A floor robot drives on two of these, 400,000 a year, over hard floor, short carpet and 7 mm door sills; each carries 11 N, or 310 N under a person's foot, and passes up to 0.69 N m. The axle runs 36 mm above the floor. The ABS rim is 20 mm wide and 62 mm across, with a bead 0.9 mm high and 2.4 mm wide round its middle; from the rim's mid-plane there are 13 mm of room inward and 11 mm outward, under an arch 77 mm across.

The axle height sets the diameter at 72 mm. The tyre has to grip a sill's edge, so it needs soft material and edges that bite. TPE of a grade made to bond to ABS is injected straight onto the rim, which bonds the two and saves an assembly step. It flows round the bead, which keeps the tyre from creeping sideways.

The tyre uses the rim's full 20 mm. Each side has 24 grooves, 1.8 mm deep, which leave 3.2 mm of rubber under them. The two rows are half a pitch apart, so one row has a block on the floor where the other has a gap.

A plain rib 3.6 mm wide runs round the middle and keeps contact continuous on hard floors. The grooves open to the sides and narrow toward the rib, so the two mould halves can draw off along the axle. The crown is 0.2 mm higher in the middle than at the edges, which are rounded.

The model, in build123d:

```python
"""Tyre."""

from build123d import *

SIDES = (1, -1)  # outer and inner side of the tyre, along the axle (z)
DRAFT = 1
TYRE_D = 72
TYRE_WIDTH = 20
RIM_D = 62
BLOCKS = 24
TREAD_DEPTH = 2
TREAD_RIB = 3.6


def corners(*points, rounds=None, grow=0):
    """A polygon; rounds gives a radius for each corner, by its number."""
    with BuildSketch() as sketch:
        with BuildLine():
            Polyline(*points, close=True)
        make_face()
        for k, radius in (rounds or {}).items():
            fillet(sketch.vertices().sort_by_distance((*points[k], 0))[0], radius)
        if grow:
            offset(amount=grow, kind=Kind.INTERSECTION)
    return sketch.sketch


def several(*outlines):
    return Sketch([face for outline in outlines for face in outline.faces()])


def pull(outline, start, end, draft=DRAFT, on=Plane.XY, mode=Mode.ADD):
    """Extrudes an outline from one level of a plane to another; its sides lean in by the draft."""
    way = on.z_dir * (end - start)
    faces = [face if face.normal_at().dot(way) > 0 else -face for face in (on.offset(start) * outline).faces()]
    return extrude(faces, abs(end - start), taper=draft, mode=mode)


def sink(outline, start, end, draft=DRAFT, on=Plane.XY):
    """A pocket or hole, widest at its start."""
    return pull(outline, start, end, draft, on, Mode.SUBTRACT)


def spin(*points, rounds=None, mode=Mode.ADD):
    """Revolves a profile of (radius, z) about z."""
    return revolve(Plane.XZ * corners(*points, rounds=rounds), Axis.Z, mode=mode)


def rim_line():
    """The rim's face, with a bead that keeps the tyre on."""
    r = RIM_D / 2
    half = [(r - 0.2, TYRE_WIDTH / 2), (r, 1.2), (r + 0.85, 0.8)]
    return [*half, (r + 0.9, 0), *[(x, -z) for x, z in half[::-1]]]


r, half = TYRE_D / 2, TYRE_WIDTH / 2
groove = corners((r - TREAD_DEPTH, -1.2), (r + 1, -1.9), (r + 1, 1.9), (r - TREAD_DEPTH, 1.2))
with BuildPart() as tyre:
    spin((r - 0.2, -half), (r, 0), (r - 0.2, half), *rim_line(), rounds={0: 0.8, 2: 0.8})
    for row in SIDES:  # two rows of blocks, half a pitch apart
        sink(several(*[Rot(Z=(k + row / 4) * 360 / BLOCKS) * groove for k in range(BLOCKS)]), row * half, row * TREAD_RIB / 2)

result = tyre.part
```
